- Closes the filler of a drone's 20 L spray tank. It is opened at every refill, often with wet gloves.
- Datum: the neck's lip, measured along the neck.
- Neck: 108 mm outside, with a 96 mm opening. Its thread has 6 mm pitch and stands 2 mm proud, from 5 to 19 mm below the lip.
- Seal: flat fluoro-rubber ring, 109.7 x 96 x 2 mm, to work at 1.6 mm.
- A breather valve with a 10 mm stem sits in the centre.
- A retaining strap's ring lies round the neck 24 mm below the lip.
- Pressure: only the liquid's own head, up to 0.06 bar.
- Pesticides and liquid fertiliser.
- 3,000 a year.

Polypropylene stands up to the chemicals, and the liquid's load is small: 0.06 bar on a 96 mm opening is 43 N. The seal's is not. Solid fluoro-rubber of 70 Shore A (about 5.5 MPa) on the 6 mm wide lip, 1,920 mm², takes at least 2.1 kN to go from 2 to 1.6 mm. With friction of 0.2 that is some 50 N m, far more than a hand can turn, so with a solid ring the cap will not close to 1.6 mm. Before it is made, the ring must change to closed-cell fluoro-rubber sponge that needs no more than 0.1 MPa at that squeeze: 190 N, and about 5 N m. The model doesn't have this change yet: it gives the seal's thickness but not its material. Wall and crown are then set by moulding and handling, with a 3 mm top.

A moulded thread would need an unscrewing core, which is hard to justify for 3,000 caps. I mould a plain 109.2 mm bore and cut thread and relief on a lathe. The bore clears the neck by 0.6 mm all round, so a slightly oval neck still turns freely.

The skirt ends about 22 mm below the lip: it covers the whole thread and stays clear of the strap's ring. Inside, the top has a flat band where the seal bears. The seal is 0.5 mm larger than the bore, so it stays in the cap, and the relief below it lets the thread tool run out. The thread's last turn stops after 0.7 of a turn, with its groove still 0.4 mm inside the relief. A full turn would run on past the relief and cut up to 1.4 mm into the 2 mm land round the seal, over about a quarter of a turn. The middle is domed by 4 mm round the 10 mm hole for the breather, with six short ribs about it. Ten raised grips, 122 mm across, give a wet glove something to turn.

The model, in FreeCAD:

```python
"""Filler cap. z points up along the neck from the outer face of the flat top, at the dome's foot; the neck's lip is at z = -4.6."""

import math
import FreeCAD as App
import Part
from FreeCAD import Vector

DRAFT = 1
NECK_D = 108
NECK_PITCH = 6
NECK_THREAD = 2
CAP_D = 122
CAP_H = 27
CAP_WALL = 3
CAP_DOME = 4


def tan(angle):
    return math.tan(math.radians(angle))


def rect(x0, x1, y0, y1, z):
    return Part.makePolygon([Vector(x0, y0, z), Vector(x1, y0, z), Vector(x1, y1, z), Vector(x0, y1, z), Vector(x0, y0, z)])


def prism(x0, x1, y0, y1, z0, z1, draft=DRAFT):
    """The rectangle at z0, extruded to z1 and drawn in by the draft."""
    by = (z1 - z0) * tan(draft)
    return Part.makeLoft([rect(x0, x1, y0, y1, z0), rect(x0 + by, x1 - by, y0 + by, y1 - by, z1)], True, True)


def pin(z0, z1, d, draft=DRAFT):
    """A round of diameter d at z0, drawn in toward z1."""
    high = z1 - z0
    if draft:
        return Part.makeCone(d / 2, d / 2 - high * tan(draft), high, Vector(0, 0, z0))
    return Part.makeCylinder(d / 2, high, Vector(0, 0, z0))


def outline(profile):
    """A closed wire through points of (radius, height)."""
    points = [Vector(x, 0, z) for x, z in profile]
    return Part.makePolygon(points + [points[0]])


def turned(profile):
    """A profile of (radius, height) revolved about the z axis."""
    return Part.Face(outline(profile)).revolve(Vector(0, 0, 0), Vector(0, 0, 1), 360)


def polar(shape, count):
    return [shape.rotated(Vector(0, 0, 0), Vector(0, 0, 1), 360 / count * k) for k in range(count)]


def helix(radius, depth, width, pitch, start, turns):
    """A right-hand thread with 30 degree flanks, of this width where it stands on the radius."""
    sunk, flank = 0.4, tan(30)
    section = outline([
        (radius - sunk, -width / 2 - sunk * flank),
        (radius + depth, depth * flank - width / 2),
        (radius + depth, width / 2 - depth * flank),
        (radius - sunk, width / 2 + sunk * flank),
    ])
    path = Part.Wire(Part.makeHelix(pitch, pitch * turns, radius).Edges)
    coil = path.makePipeShell([section], True, True)
    return coil.translated(Vector(0, 0, start))


CAP_SEAL_T = 2
VENT_HOLE = 10
NECK_THREAD_Z, NECK_TURNS, NECK_RIDGE, NECK_PLAY = -24, 2, 3.1, 0.6
CAP_BORE, CAP_RELIEF = NECK_D + 2 * NECK_PLAY, (-CAP_WALL - CAP_SEAL_T - 6, -CAP_WALL - CAP_SEAL_T)
CAP_GROOVE = NECK_RIDGE + 2 * 0.25  # at the bore; the neck's ridge bears on its lower flank
CAP_ROOT = CAP_BORE + 2 * NECK_THREAD
CAP_THREAD_Z = NECK_THREAD_Z + 0.25 + NECK_PLAY * tan(30)


def cap_bore():
    r = CAP_BORE / 2
    return turned([(0, -CAP_H), (r + 1, -CAP_H), (r, 1 - CAP_H), (r, -CAP_WALL), (r - 9, -CAP_WALL), (15, CAP_DOME - CAP_WALL), (0, CAP_DOME - CAP_WALL)])


threaded = True

r = CAP_ROOT / 2 + 2.6
cap = turned([(0, -CAP_H), (r + 0.3, -CAP_H), (r - 0.2, -2.6), (r - 4, 0), (r - 13, 0), (15, CAP_DOME), (0, CAP_DOME)])
shoulder = [e for e in cap.Edges if isinstance(e.Curve, Part.Circle) and abs(e.Curve.Radius - (r - 4)) < 1e-3]
cap = cap.makeFillet(4, shoulder)

grip = pin(-CAP_H, -7, CAP_D).cut(pin(-CAP_H, -7, CAP_ROOT + 2, 0)).common(prism(0, CAP_D, -11, 11, -CAP_H, -7))
cap = cap.multiFuse(polar(grip, 10)).removeSplitter()  # grips
rib = prism(20, 34, -1, 1, 0.5, CAP_DOME, 3)
cap = cap.multiFuse(polar(rib, 6)).removeSplitter()  # ribs round the vent

cap = cap.cut(cap_bore()).cut(pin(CAP_DOME - CAP_WALL, CAP_DOME, VENT_HOLE, 0)).removeSplitter()
if threaded:  # thread and relief are turned after moulding
    for k in range(-1, NECK_TURNS + 1):
        turns = 0.7 if k == NECK_TURNS else 1  # the last turn ends in the relief, clear of the seal's land
        cap = cap.cut(helix(CAP_BORE / 2, NECK_THREAD, CAP_GROOVE, NECK_PITCH, CAP_THREAD_Z + NECK_PITCH * k, turns)).removeSplitter()
    cap = cap.cut(pin(*CAP_RELIEF, CAP_ROOT + 0.2, 0)).removeSplitter()

result = cap
Part.show(result)
```
